- Carries a hanging leg of a toy vehicle's frame from its motor and wheel bracket.
- Works in one 8 mm layer. Datum at (0, 0), x along the motor, y up.
- Motor pin at (-8, 0): passes through into the next layer.
- Bracket pin at (8, 0): ends here. Its 5.2 mm lips open 0.7 mm below the outer face.
- Leg pins at (0, -8) and (0, -16), from the outer side, snapping in here.
- All pins: 4.8 mm shanks with 4.93 mm friction pads.
- A round neighbour of 3.7 mm radius is centred at (-16, 0).
- Loads through the leg: 1 N sideways at 80 mm below the datum, and 6 N along y when a motor stalls.
- Indoors, assembled by hand; 80,000 a year.

Two pins in a row and two below them at right angles make a T. A bar of three holes crosses a stem of three that share the hole where they meet, five holes in all at 8 mm. The shared hole is left free for other models.

The arms are 7.4 mm wide and 7.8 mm thick, and clear the round neighbour by 0.6 mm. At the shared hole the leg's side load gives 80 N mm, or about 2 MPa, so ABS has ample reserve. What matters more is that the holes stay true, because the leg's angle depends on two pins only 8 mm apart.

Pockets between the holes, 2.9 mm deep from both faces, even out the walls and limit sink. Every hole has counterbores at both faces, so the piece fits either way round. It is injection moulded in two plates, parted at half height and gated at the foot of the stem.

CAD program (CadQuery, mm):

```python
"""T beam."""

import cadquery as cq

PITCH = 8
PLAY = 0.1  # each element is this much short of its room at each face
BEAM_W = 7.4
BEAM_T = PITCH - 2 * PLAY
HOLE_D = 4.9
RECESS_D, RECESS_H = 6, 0.7  # counterbore for a pin's collar or lip
POCKET_R, POCKET_W, POCKET_H = 3.6, 5.2, 2.9  # waisted pocket between two holes
DRAFT = 0.6
CORNER_R = 0.2


def pin_hole(length=BEAM_T):
    """Standard pin hole about z = 0, with its counterbores."""
    r, wide, end, step = HOLE_D / 2, RECESS_D / 2, length / 2, length / 2 - RECESS_H
    mouth = [(r, step - 0.3), (r + 0.04, step), (wide - 0.05, step), (wide + 0.02, end)]
    foot = [(x, -z) for x, z in reversed(mouth)]
    return (
        cq.Workplane("XZ")
        .polyline([(0, -end), *foot, *mouth, (0, end)])
        .close()
        .revolve(360, (0, 0), (0, 1))
    )


def beam_pocket():
    waist = (
        cq.Sketch()
        .rect(PITCH / 2, POCKET_W)
        .parray(PITCH / 2, 0, 360, 2)
        .circle(POCKET_R, mode="s")
        .reset()
        .vertices()
        .fillet(0.25)
    )
    return (
        cq.Workplane("XY", origin=(0, 0, -BEAM_T / 2))
        .placeSketch(waist)
        .extrude(POCKET_H, taper=2 * DRAFT)
        .mirror("XY", union=True)
    )


# outline of the crossbar and the stem, with rounded inner corners
w = BEAM_W / 2
inner = w + CORNER_R
result = (
    cq.Workplane("XY")
    .moveTo(PITCH, -w)
    .threePointArc((PITCH + w, 0), (PITCH, w))
    .lineTo(-PITCH, w)
    .threePointArc((-PITCH - w, 0), (-PITCH, -w))
    .lineTo(-inner, -w)
    .tangentArcPoint((-w, -inner), relative=False)
    .lineTo(-w, -2 * PITCH)
    .threePointArc((0, -2 * PITCH - w), (w, -2 * PITCH))
    .lineTo(w, -inner)
    .tangentArcPoint((inner, -w), relative=False)
    .close()
    .extrude(BEAM_T / 2, taper=DRAFT)
    .mirror("XY", union=True)
)

hole = pin_hole()
for x, y in [(-PITCH, 0), (0, 0), (PITCH, 0), (0, -PITCH), (0, -2 * PITCH)]:
    result = result.cut(hole.translate((x, y, 0)))

pocket = beam_pocket()
for x in (-PITCH / 2, PITCH / 2):
    result = result.cut(pocket.translate((x, 0, 0)))

stem_pocket = pocket.rotate((0, 0, 0), (0, 0, 1), 90)
for y in (-PITCH / 2, -3 * PITCH / 2):
    result = result.cut(stem_pocket.translate((0, y, 0)))
```
